A robot's front bumper slides on two parallel steel rods, 180 mm apart. One rod runs in round bearings and guides the bumper. The second must be held in height only, or small errors in spacing would jam it. This bearing carries the second rod, one at each end of its guide.

- Rod: 12 mm in diameter, 10 mm of stroke, no lubrication.
- Sideways freedom: at least 1 mm each way. In height, about 0.1 mm.
- Seat: a 20 mm reamed hole in 3 mm steel sheet, entered from outside.
- On the outer face rests either a coil spring (18 mm outside, 15.6 mm inside, about 10 N) or a 28 mm washer. A sleeve of 15 mm outside diameter strikes that face at full stroke.
- Dusty indoor floor.
- 200 a year.

Acetal slides dry on steel, so the rod needs no grease that would collect dust. The body is turned, and the slot is milled afterwards.

The slot is 12.2 mm high and 14.2 mm long. As milled, that gives the rod 0.1 mm above and below, and 1.1 mm to each side. Pressing the bush into the sheet closes the slot by up to 0.08 mm. About 0.06 mm then remains above and below, 0.12 mm in all, and 1.06 mm to each side, so the rod still slides freely. The slot can't be much longer: the spring's inside diameter is 15.6 mm, and its coil has to rest on solid plastic all round.

The body is 20.08 mm in diameter, a light press in the 20 mm hole, which also keeps the slot level. It is 6 mm long, twice the sheet's thickness, so that the rod doesn't bear on a narrow edge. At the slot's ends 2.9 mm of wall remains.

A flange 24 mm across and 1 mm thick stops the bush in the sheet. It carries the spring or washer, and the sleeve strikes it above and below the slot.

CAD program (FreeCAD, mm):

```python
"""Slot bush."""

import FreeCAD as App
import Part
from FreeCAD import Vector

PRESS = 0.02
GUIDE_R = 6
GUIDE_PLAY = 0.1
GUIDE_FLOAT = 1
SLOT_BUSH_R = 10


def turned(section):
    """Revolves a section (r, z) about the Z axis."""
    half = Part.Face(Part.makePolygon([Vector(r, 0, z) for r, z in [*section, section[0]]]))
    return half.revolve(Vector(0, 0, 0), Vector(0, 0, 1), 360)


def slot(separation, width, z, height):
    """An upright slot along X, from z upwards, with its end centres the separation apart."""
    x, r = separation / 2, width / 2
    outline = Part.Wire([
        Part.LineSegment(Vector(-x, -r, z), Vector(x, -r, z)).toShape(),
        Part.Arc(Vector(x, -r, z), Vector(x + r, 0, z), Vector(x, r, z)).toShape(),
        Part.LineSegment(Vector(x, r, z), Vector(-x, r, z)).toShape(),
        Part.Arc(Vector(-x, r, z), Vector(-x - r, 0, z), Vector(-x, -r, z)).toShape(),
    ])
    return Part.Face(outline).extrude(Vector(0, 0, height))


CHAMFER = 0.3
SLOT_BUSH = [
    (0, -6),
    (SLOT_BUSH_R + 2 * PRESS - CHAMFER, -6),
    (SLOT_BUSH_R + 2 * PRESS, -6 + CHAMFER),
    (SLOT_BUSH_R + 2 * PRESS, 0),
    (SLOT_BUSH_R + 2, 0),
    (SLOT_BUSH_R + 2, 1),
    (0, 1),
]

part = turned(SLOT_BUSH)
part = part.cut(slot(2 * GUIDE_FLOAT, 2 * (GUIDE_R + GUIDE_PLAY), -SLOT_BUSH_R, 2 * SLOT_BUSH_R))

result = part
Part.show(result)
```
